A small quadcopter stands on four of these, one under each rotor, and customers replace them at home with a screwdriver; 120,000 are made a year. Measured from the rotor axis with x outward, the ground is at z = -62 and the carrier's flat underside at z = -1.2, with pilot holes for 1.7 x 6 screws at (-14.7, ±12.8), a horseshoe rim down to z = -3.4, open toward the arm, whose inside has a 20 mm radius as far as 94 degrees on either side of x and then runs straight back to x = -17.5, closing in by 4 degrees a side, and two inward lips at y = ±5.5, 6 mm wide, from z = -3.4 to -2.5 and in to 18.6 mm radius. A gear 32.7 mm across turns between z = -7 and -4 with its hub down to -10, beside a 6.85 mm pinion at x = -18.75; both stay in place while the foot is changed, and landings in grass bring up to 10 N sideways at the ground.

The foot has to surround a gear, reach the ground and come off past that gear. I make it an open nylon cage, moulded with 1.3 mm walls that flare by 1.5 degrees toward the floor, which gives draft and a wider stance.

It goes on 1.5 mm inboard and is then pushed outward, so its two slots slide over the lips. The opening in its top flange is stretched by 1 mm for that move, and a throat 18 mm wide clears the pinion. Two screws from below lock it; the flange is 1.2 mm thick and 1.7 mm under their heads.

The uppermost 9.8 mm has no windows and guards the gear at the front and sides. Below it, four windows with 3 mm corners leave a 3.2 mm bar at the front and rings at mid-height and floor. The sides sweep outward to the ground, and one slide can form windows and slots together.

CAD program (CadQuery, mm):

```python
"""Cage foot."""

import math
import cadquery as cq

DECK = 62  # above the floor
WALL = 1.2  # of the flange, and of the carrier's deck above it
DRAFT = 1
LEAD_IN = 0.3
INSIDE_R = 0.4
CLEAR_D = 2
RING_R = 21
RING_H = 3.4
RING_BACK = -17.5
RING_WRAP = 94
FOOT_SCREWS = [(-14.7, 12.8), (-14.7, -12.8)]
LIP_Y = 5.5
LIP_W = 6
LIP_TOP = -2.5
FOOT_R, FOOT_WALL, FOOT_FLANGE_R, FOOT_FLARE = 19.8, 1.3, 17, 1.5
FOOT_TOP, FOOT_PLAY, FOOT_THROAT = -WALL, 0.2, 18
FOOT_PAD, FOOT_SEAT = (9, 14), FOOT_TOP - WALL - 0.5  # the flange is thicker under its screws
FLANGE_STRETCH = 1
FOOT_EDGE = [(RING_BACK, FOOT_TOP), (1, -31), (8, -DECK)]  # its sides sweep outward to the floor
FOOT_WINDOWS = [(-11, -32, 0.5, 6), (-34.5, -58.5, 7, 12)]  # top, bottom, and how far out each starts there
FOOT_BAR, FOOT_WINDOW_R = 3.2, 3


def level(z):
    """A workplane at height z that faces up."""
    return cq.Workplane("XY", origin=(0, 0, z))


def lean(height, angle=DRAFT):
    return abs(height) * math.tan(math.radians(angle))


def polar(r, angle):
    return r * math.cos(math.radians(angle)), r * math.sin(math.radians(angle))


def horseshoe(plane, r, back=RING_BACK):
    """The plan of the cage: round the rotor axis, with straight sides that close in toward the arm."""
    x, y = polar(r, RING_WRAP)
    side = y - (x - back) * math.tan(math.radians(RING_WRAP - 90))
    return (
        plane.moveTo(x, -y)
        .threePointArc((r, 0), (x, y))
        .lineTo(back, side)
        .lineTo(back, -side)
        .close()
    )


def foot_tube(r, below=0, top=FOOT_TOP):
    """The foot's horseshoe, r at the flange's top and widening toward the floor."""
    floor = -DECK - below
    plan = horseshoe(level(floor), r + lean(FOOT_TOP - floor, FOOT_FLARE), RING_BACK - 5)
    return plan.extrude(top - floor, taper=FOOT_FLARE)


def foot_behind(far=60):
    """All that lies behind the swept sides of the foot."""
    return (
        cq.Workplane("XZ")
        .moveTo(*FOOT_EDGE[0])
        .threePointArc(*FOOT_EDGE[1:])
        .lineTo(FOOT_EDGE[-1][0], -DECK - 1)
        .lineTo(-far, -DECK - 1)
        .lineTo(-far, FOOT_TOP)
        .close()
        .extrude(far, both=True)
    )


def foot_windows(far=RING_R + 3):
    """The four windows of the cage, each drawn out along x."""
    windows = []
    for top, bottom, x_top, x_bottom in FOOT_WINDOWS:
        opening = cq.Sketch().rect(top - bottom, RING_R + 4).vertices().fillet(FOOT_WINDOW_R)
        corners = [(far, bottom), (far, top), (x_top, top), (x_bottom, bottom), (far, bottom)]
        outline = cq.Sketch().polygon(corners).vertices("not >X").fillet(FOOT_WINDOW_R)
        # its rear side follows the sweep
        profile = cq.Workplane("XZ").placeSketch(outline).extrude(2 * far, both=True)
        for side in (1, -1):
            centre = (far, side * (FOOT_BAR / 2 + RING_R / 2 + 2), (top + bottom) / 2)
            window = cq.Workplane("ZY", origin=centre).placeSketch(opening).extrude(far, taper=DRAFT)
            windows.append(window.intersect(profile))
    return windows


def foot_slots():
    """The slots just under the flange that take the carrier's lips."""
    top, bottom = LIP_TOP + FOOT_PLAY, -RING_H - FOOT_PLAY
    return (
        level(bottom)
        .pushPoints([(FOOT_R, side * LIP_Y) for side in (1, -1)])
        .rect(RING_R / 2, LIP_W + 2 * LEAD_IN)
        .extrude(top - bottom)
    )


def foot_room():
    pads = level(FOOT_SEAT).pushPoints(FOOT_SCREWS).rect(*FOOT_PAD).extrude(FOOT_TOP - FOOT_SEAT)
    return (
        foot_tube(FOOT_R - FOOT_WALL, 1, FOOT_TOP - WALL)
        .faces(">Z")
        .edges()
        .fillet(INSIDE_R)
        .cut(pads)
    )


flange = FOOT_TOP - FOOT_SEAT
# the flange clears gear and pinion
gear = (
    level(FOOT_SEAT)
    .center(FLANGE_STRETCH / 2, 0)
    .slot2D(FLANGE_STRETCH + 2 * FOOT_FLANGE_R, 2 * FOOT_FLANGE_R)
    .extrude(flange)
)
throat = level(FOOT_SEAT).center(RING_BACK, 0).rect(RING_R, FOOT_THROAT).extrude(flange)
screws = level(FOOT_SEAT).pushPoints(FOOT_SCREWS).circle(CLEAR_D / 2).extrude(flange)

foot = (
    foot_tube(FOOT_R)
    .cut(foot_room())
    .cut(gear)
    .cut(throat)
    .cut(screws)
    .cut(foot_slots())
    .cut(foot_behind())
)
for window in foot_windows():
    foot = foot.cut(window)

result = foot
```
